When a watertight plug is locked into its socket, this gasket seals the joint to IP67; the socket's rim bears on it at 34.2 mm radius and runs out round a keyway, closing the 2.5 mm space in front of the plug's flange by 0.5 mm under no more than a hand's turn of the locking ring. It goes on over a 63.4 mm shroud and a 6 mm wide key that reaches 37.4 mm radius, then sits on a 61.6 mm diameter against the flange, which is 77 mm across with a lobe to 43 mm radius at the key and slopes back 2° from its root; a stub of the key's outline stands 1.5 mm forward of that root. Outdoor use, 100,000 a year.

A flat ring over the whole flange would offer about 1,680 mm² of rubber, too much for a hand to squeeze by a fifth. So the gasket is a 1.8 mm sheet with a narrow rib on its back, 1.4 mm wide at its foot and about 0.8 mm high, following the rim and the keyway. The rib's round part covers 2π × 34.2 × 1.4 = 300 mm² and concentrates the load where the seal is needed.

The 61.6 mm bore stretches 3% to pass the shroud. A notch 0.2 mm clear of the key all round lets the gasket slide past it, and the stub at the flange then keeps it from turning.

EPDM of 40 Shore A is soft and stands weather. It is compression moulded, parted at the edges of the front face, so no flash lies on the rib.

CAD program (build123d, mm):

```python
"""Face gasket, drawn in its place on the plug: z counts rearward from the mouth of the shroud, the flange's root is at z = 47, and the key lies toward -y."""

from math import radians, tan
from build123d import *

PLAY = 0.2
SHROUD_R = 31.7
FLOOR_Z = 45
KEY_W = 6
GASKET_T = 2.5
GASKET_SQUEEZE = 0.2
GASKET_Z = FLOOR_Z - GASKET_T * GASKET_SQUEEZE
KEY_R = 37.4
WAIST_R = 30.8
FLANGE_R, LOBE_R, LOBE_TIP_R = 38.5, 7.5, 43
FLANGE_T, FLANGE_CONE, GASKET_RIB_R, GASKET_RIB_W, GASKET_RIB_H = 2.5, 2, 34.2, 1.4, 0.7
FLANGE_Z = GASKET_Z + GASKET_T


def outline(points, plane=Plane.XZ):
    """A closed outline; a third number rounds its corner."""
    with BuildSketch() as sketch:
        with BuildLine():
            Polyline([p[:2] for p in points], close=True)
        make_face()
        for u, v, radius in (p for p in points if len(p) == 3):
            fillet(sketch.vertices().sort_by_distance((u, v, 0))[0], radius)
    return plane * sketch.face()


def flange_outline():
    """Round, with a lobe that covers the keyway of the socket."""
    with BuildSketch() as sketch:
        Circle(FLANGE_R)
        with Locations((0, LOBE_R - LOBE_TIP_R)):
            Circle(LOBE_R)
    return sketch.sketch


def key_outline(grow=0):
    with BuildSketch() as sketch:
        with Locations((0, KEY_W - KEY_R)):
            SlotOverall(2 * (KEY_W + grow), KEY_W + 2 * grow, rotation=90)
        Circle(WAIST_R - 1, mode=Mode.SUBTRACT)
    return sketch.sketch


def flange_disc():
    """Both faces of the flange are drafted."""
    thin, back = (LOBE_TIP_R + 1 - WAIST_R) * tan(radians(FLANGE_CONE)), FLANGE_Z + FLANGE_T
    section = outline([(WAIST_R, FLANGE_Z), (LOBE_TIP_R + 1, FLANGE_Z + thin), (LOBE_TIP_R + 1, back - thin), (WAIST_R, back)])
    return revolve(section, Axis.Z, mode=Mode.PRIVATE)


# 40 Shore A; the rim of the socket squeezes it as the ring is turned
sheet = GASKET_T - GASKET_RIB_H
with BuildPart() as part:
    with BuildSketch(Plane.XY.offset(GASKET_Z)):
        add(flange_outline())
        Circle(WAIST_R, mode=Mode.SUBTRACT)
        add(key_outline(PLAY), mode=Mode.SUBTRACT)
    extrude(amount=sheet)
    # A narrow rib on its back follows the rim, round the keyway too, so that a hand's turn gives the full squeeze
    with BuildSketch(Plane.XY.offset(GASKET_Z + sheet)):
        for grow, mode in [(GASKET_RIB_W / 2, Mode.ADD), (-GASKET_RIB_W / 2, Mode.SUBTRACT)]:
            with BuildSketch(mode=mode):
                Circle(GASKET_RIB_R + grow)
                add(key_outline(GASKET_RIB_R - SHROUD_R + grow))
    extrude(amount=GASKET_RIB_H + 0.4, taper=15)
    add(flange_disc(), mode=Mode.SUBTRACT)

result = part.part
```
